Control panel and handlebar seat of a walk-behind machine, 50 a year. It joins two side arms, inner faces 340 apart, rising rearward at 50°, with square ends 102 wide.

Datum: the upper front corner of the arms' ends; x across the end, z along the arm, y from the middle.

- Arm bolts: M6 at x 50, z −135 and x 82, z −20.
- Handlebar: 22 tube along y, axis at x 36, 16.5 above the ends; clamps at y ±105 with M6 at x 18 and 54.
- Battery isolator: 22.5 hole through the near arm at x 53, z −48. The far arm has the same hole, unused.
- Stop button and two selectors for 22.5 holes, with 32 square blocks, 44 deep, beneath.
- Terminal strip 36 x 100 x 20, screws 88 apart; cables to both grips.

Operators heave with 300 N, 250 mm from the tube's axis. Rain.

300 N at 250 mm is 75 N m, or 37.5 at each clamp. Over screws 36 mm apart that is about 1 kN per screw, which would flex a flat sheet. So the panel is a shallow box: 4 mm 5052 with flanges bent down on all four sides, 105 mm at the front and 36 at the back. The sides run 150 mm down the arms to reach both bolts, and tie the arms together.

The panel lies square to the arms, so it slopes 40° toward the operator. The controls stand in one row at x 74, on the operator's side of the tube. A pitch of 55 mm leaves 23 mm between their contact blocks. The stop button takes the middle, where either hand finds it.

The deep front flange carries the terminal strip, under cover from rain. Two 16 mm holes at y ±145 let the grip cables up beside the handlebar.

Laser cutting and four bends make it, and powder coat finishes it. The sides' lower corners are cut off at a slant.

The isolator's hole goes through the near side only. On the far side it would meet the arm's unused hole and leave a 22.5 mm opening for rain to reach the wiring, so the sheet stays blank there and covers the arm's hole.

The part in OpenSCAD (millimetres):

```openscad
// Console.

$fn = 96;
eps = 0.01;

SIDES = [-1, 1];  // near, far
CLEAR = [[3, 3.4], [4, 4.5], [5, 5.5], [6, 6.6], [8, 9], [10, 11], [12, 13], [14, 15]];  // ISO 273
PLATE_T = 4;
HULL_Y = 166;
HULL_OUT = HULL_Y + PLATE_T;
ARM_W = 102;
// across the arm, along it; panel holes IEC 60947-5-1
ISOLATOR_AT = [53, -48];
CONSOLE_BOLTS = [[50, -135], [82, -20]];
SWITCH_D = 22;
CONSOLE_T = 4;
CONSOLE_FRONT = 105;
CONSOLE_BACK = 36;
CONSOLE_SIDE = 150;
SWITCH_X = 74;
SWITCH_Y = [-55, 0, 55];
CONSOLE_PORT_Y = 145;
STRIP = [36, 100, 20];  // terminal strip under the console
STRIP_Z = -68;
STRIP_SCREWS = [for (s = SIDES) [s * (STRIP[1] / 2 - 6), STRIP_Z]];
CLAMP_X = 36;
CLAMP_Y = 105;
CLAMP_HOLES = 36;
CLAMP_BOLTS = [for (s = SIDES, a = SIDES) [CLAMP_X + a * CLAMP_HOLES / 2, s * CLAMP_Y]];
BEND_R = 4;  // inside radius

function arc(centre, r, from, to, steps = $fn / 4) =
    [for (i = [0 : steps])
        let (a = from + (to - from) * i / steps)
        centre + r * [cos(a), sin(a)]];

// Section of a bent sheet: a web of width w along the top, a leg down from each end.
module folded(w, left, right, t) {
    outer = BEND_R + t;
    a = [outer, -outer];
    b = [w - outer, -outer];
    polygon(concat(
        [[0, -left]],
        arc(a, outer, 180, 90),
        arc(b, outer, 90, 0),
        [[w, -right], [w - t, -right]],
        arc(b, BEND_R, 0, 90),
        arc(a, BEND_R, 90, 180),
        [[t, -left]]
    ));
}

// Holes down through the top.
module top_holes(d, spots, t) {
    for (spot = spots)
        translate([spot[0], spot[1], -t - eps])
            cylinder(d = d, h = t + 2 * eps);
}

// X runs across the arms' ends, Z along the arms.
module console() {
    t = CONSOLE_T;
    bolt = CONSOLE_BOLTS[0][0];

    difference() {
        union() {
            // top and sides, the sides tapering downwards
            difference() {
                translate([3 * t, 0, 0])
                    rotate([90, 0, 90])
                        linear_extrude(ARM_W - 6 * t)
                            translate([-HULL_OUT, 0])
                                folded(2 * HULL_OUT, CONSOLE_SIDE, CONSOLE_SIDE, t);
                for (edge = [[0, 1], [ARM_W, -1]]) {
                    x = edge[0];
                    foot = bolt - edge[1] * 18;
                    rotate([90, 0, 0])
                        linear_extrude(2 * HULL_OUT + 2, center = true)
                            polygon([
                                [x, -70],
                                [foot, -CONSOLE_SIDE],
                                [foot, -CONSOLE_SIDE - 1],
                                [x, -CONSOLE_SIDE - 1]
                            ]);
                }
            }
            // top, front and back
            rotate([90, 0, 0])
                linear_extrude(2 * (HULL_OUT - 3 * t), center = true)
                    folded(ARM_W, CONSOLE_FRONT, CONSOLE_BACK, t);
        }

        top_holes(lookup(6, CLEAR), CLAMP_BOLTS, t);
        top_holes(SWITCH_D + 0.5, [for (y = SWITCH_Y) [SWITCH_X, y]], t);
        top_holes(16, [for (s = SIDES) [SWITCH_X, s * CONSOLE_PORT_Y]], t);

        for (spot = CONSOLE_BOLTS)
            translate([spot[0], 0, spot[1]])
                rotate([90, 0, 0])
                    cylinder(d = lookup(6, CLEAR), h = 2 * HULL_OUT + 2, center = true);

        // near side only: the far side covers the arm's unused hole
        translate([ISOLATOR_AT[0], -HULL_OUT - eps, ISOLATOR_AT[1]])
            rotate([-90, 0, 0])
                cylinder(d = SWITCH_D + 0.5, h = t + 1 + eps);

        for (spot = STRIP_SCREWS)
            translate([-eps, spot[0], spot[1]])
                rotate([0, 90, 0])
                    cylinder(d = lookup(4, CLEAR), h = t + 1 + eps);
    }
}

console();
```
